- Closes the frame of a small walking robot from above and ties its six hip arms together.
- Datum: frame centre, z = 0 on the walls' upper edges; mm.
- Walls, 4 thick, with tabs 3 high: at y ±28, tabs 4 wide at x 0 and ±34.5, M2 nuts at x ±20.7 and ±42.7; at x ±58.5, tabs 3.4 wide at y ±11.5, M2 nuts at y ±5.
- A battery plate lies on top and shares the nuts at (±42.7, ±28).
- Hip axes at (±74.8, ±44.8), pointing 45° outward, and (0, ±61). Measured inward from each: a servo case ends at 20.9; a cap's tail lies at z = 0, with M2 nuts at 24, ±8.5 to the sides; its tongue, 10 wide and 2 high, has its inner face at 25.3.
- A board of 106 × 44 below must come out past this part.
- Each leg pushes inward with up to 18 N.
- Indoors; 50 a year.

The legs' push of 18 N runs in the plane of this part, so a flat 3 mm plate does, printed in PETG with its layers in that plane.

The middle is open, 108 × 46 mm with cut corners, so the board comes out tilted. What stays is a ring 9 to 10 mm wide, which still holds all the walls' tabs. Their openings have 0.2 mm of play and small relief holes in the corners, so that square tabs seat fully.

A lobe runs out over each cap's tail and stops 21 mm from the hip axis, just short of the servo case. A notch 10.4 mm wide in the lobe takes the cap's tongue and locates the arm. Two countersunk screws per lobe go down through the cap into the nuts below. The wall screws have plain 2.2 mm holes.

CAD program (build123d, mm):

```python
"""Body top. The walls' upper edges, z = 0 in the brief, lie at z = 12 here."""

from math import sqrt
from build123d import *

CORNER_X, CORNER_Y, MIDDLE_Y = 74.8, 44.8, 61  # hip axes
LEGS = {
    "front left": (-CORNER_X, -CORNER_Y, 225, -1),
    "middle left": (0, -MIDDLE_Y, 270, 1),
    "rear left": (CORNER_X, -CORNER_Y, 315, 1),
    "rear right": (CORNER_X, CORNER_Y, 45, -1),
    "middle right": (0, MIDDLE_Y, 90, -1),
    "front right": (-CORNER_X, CORNER_Y, 135, 1),
}
PLATE = 3
WALL = 4
FIT = 0.2
RELIEF_D = 1
M2_CLEAR = 2.2
SINK_D = 4
BOX_W = 21
BOLT_Y = (BOX_W - WALL) / 2
HIP_TAIL = -28
HIP_LOBE_BOLT = -24
ROOF_Z = 12
TOP_Z = ROOF_Z + PLATE
TOP_X = 63
TOP_Y = 33
SIDE_Y = 28
SIDE_BOLT = 20.7
EAR_X = 42.7
SIDE_TABS = (-34.5, 0, 34.5)
SIDE_TAB_W = 4
END_X = 58.5
END_BOLT = 5
END_TABS = (-11.5, 11.5)
END_TAB_W = 3.4
LOBE_END, LOBE_W, LOBE_CORNER, MIDDLE_LOBE_W, LOBE_NOTCH, LOBE_NOTCH_W = -21, 28.4, 2.8, 21.4, -25.5, 10.4
HATCH, HATCH_CORNER = (108, 46), 6  # plugs, fuse, module and the tilted board come out through the top
SIDES = (-1, 1)
QUARTERS = [(a, b) for a in SIDES for b in SIDES]
HIPS = {leg: Pos(x, y) * Rot(0, 0, heading) for leg, (x, y, heading, _) in LEGS.items()}
SIDE_TOP_BOLTS = [(a * SIDE_BOLT, b * SIDE_Y) for a, b in QUARTERS]
EAR_BOLTS = [(a * EAR_X, b * SIDE_Y) for a, b in QUARTERS]
END_BOLTS = [(a * END_X, b * END_BOLT) for a, b in QUARTERS]


def level(z):
    return Plane.XY.offset(z)


def relieved(length, width):
    """A rectangular opening whose corners are relieved, so that a square piece seats in it."""
    with BuildSketch() as opening:
        Rectangle(length, width)
        with GridLocations(length, width, 2, 2):
            Circle(RELIEF_D / 2)
    return opening.sketch


def mortises():
    """Openings for the walls' tabs, and holes for the walls' screws."""
    with BuildSketch() as openings:
        with Locations(*[(x, s * SIDE_Y) for x in SIDE_TABS for s in SIDES]):
            add(relieved(SIDE_TAB_W + FIT, WALL + FIT))
        with Locations(*[(s * END_X, y) for y in END_TABS for s in SIDES]):
            add(relieved(WALL + FIT, END_TAB_W + FIT))
        with Locations(*SIDE_TOP_BOLTS, *EAR_BOLTS, *END_BOLTS):
            Circle(M2_CLEAR / 2)
    return openings.sketch


def frame_outline(x, y, arm_w):
    """A rectangle whose corners are cut off where corner arms of that width leave it."""
    offset = CORNER_X - CORNER_Y
    quarter = [(x, x - offset - arm_w / sqrt(2)), (y + offset - arm_w / sqrt(2), y)]
    half = quarter + [(-a, b) for a, b in quarter[::-1]]
    with BuildSketch() as plan:
        Polygon(*half, *[(-a, -b) for a, b in half], align=None)
    return plan.sketch


root, reach = HIP_TAIL - WALL, MIDDLE_Y + LOBE_END - TOP_Y
with BuildPart() as top:
    with BuildSketch(level(ROOF_Z)):
        add(frame_outline(TOP_X, TOP_Y, LOBE_W))
        corner = [(root, LOBE_W / 2), (LOBE_END - LOBE_CORNER, LOBE_W / 2), (LOBE_END, LOBE_W / 2 - LOBE_CORNER)]
        middle = [(LOBE_END - reach, MIDDLE_LOBE_W / 2 + reach), (LOBE_END, MIDDLE_LOBE_W / 2)]
        for leg, hip in HIPS.items():
            half = middle if "middle" in leg else corner
            with Locations(hip):
                Polygon(*[(x, -y) for x, y in half], *half[::-1], align=None)
        with Locations(*[hip * Pos(LOBE_NOTCH + WALL, 0) for hip in HIPS.values()]):
            add(relieved(2 * WALL, LOBE_NOTCH_W), mode=Mode.SUBTRACT)
        add(mortises(), mode=Mode.SUBTRACT)
    extrude(amount=PLATE)
    with BuildSketch(level(ROOF_Z)) as hatch:
        Rectangle(*HATCH)
        chamfer(hatch.vertices(), HATCH_CORNER)
    extrude(amount=PLATE, mode=Mode.SUBTRACT)
    with Locations(*[hip * Pos(HIP_LOBE_BOLT, s * BOLT_Y, TOP_Z) for hip in HIPS.values() for s in SIDES]):
        CounterSinkHole(M2_CLEAR / 2, SINK_D / 2, counter_sink_angle=90)

result = top.part
```
